A finger turns each valve of a solvent bottle cap by this handle, which also shows whether the line is open. It is pressed into a blind hole, 2.45 mm wide and 7.5 mm deep, in a round plastic head of 10 mm diameter; the hole runs square to the valve's axis, through the head's centre. Measured from that axis, the top of the cap's collar is 15 mm below, and the next valve's handle limits the reach to 22 mm. Turning takes about 150 N mm and the finger should push with no more than 10 N. Pushed too far, the handle must strike the collar before 155° from upright, where the line would reopen. Solvent splashes and wiping with alcohol are routine. The cap has four valves, so 12,000 are needed a year.

At 12,000 a year a straight pin cut from wire, with its ends formed in a heading blow and one end knurled to bite into the head, is quick to make. Stainless 316 stands the solvents and the wiping.

The pin is 2.5 mm in diameter, 0.05 mm over its hole, and 20 mm long. With 7.5 mm in the head, its tip is 17.5 mm from the valve's axis. There 150 N mm takes 8.6 N. The reach also makes the stop: the tip meets the collar at 180° - arccos(15 / 17.5) = 149° from upright, before the line reopens at 155°. For that it must be at least 15 / cos 25° = 16.6 mm out; a shorter one would strike too late, and one less than 15 mm out would pass over the collar.

A 10 N push at the tip bends the pin over its 12.5 mm of free length, giving 125 / 1.53 = 82 MPa, well below the steel's yield. Both ends are rounded by 0.8 mm, one for the finger and one to start the press fit.

The model, in OpenSCAD:

```openscad
// Lever. It stands on the end that is pressed into the head; the valve's axis crosses it at z = 2.5.
// The knurl, on the lowest 6 mm, is not drawn.

$fn = 96;

LEVER_D = 2.5;
LEVER_L = 20;
LEVER_END = 0.8;

module lever() {
    rotate_extrude()
        intersection() {
            // rounded at both ends, on both sides of the axis
            translate([-LEVER_D / 2, 0])
                offset(r = LEVER_END)
                    offset(delta = -LEVER_END)
                        square([LEVER_D, LEVER_L]);
            // the half that is turned
            translate([0, -1])
                square([LEVER_D, LEVER_L + 2]);
        }
}

lever();
```
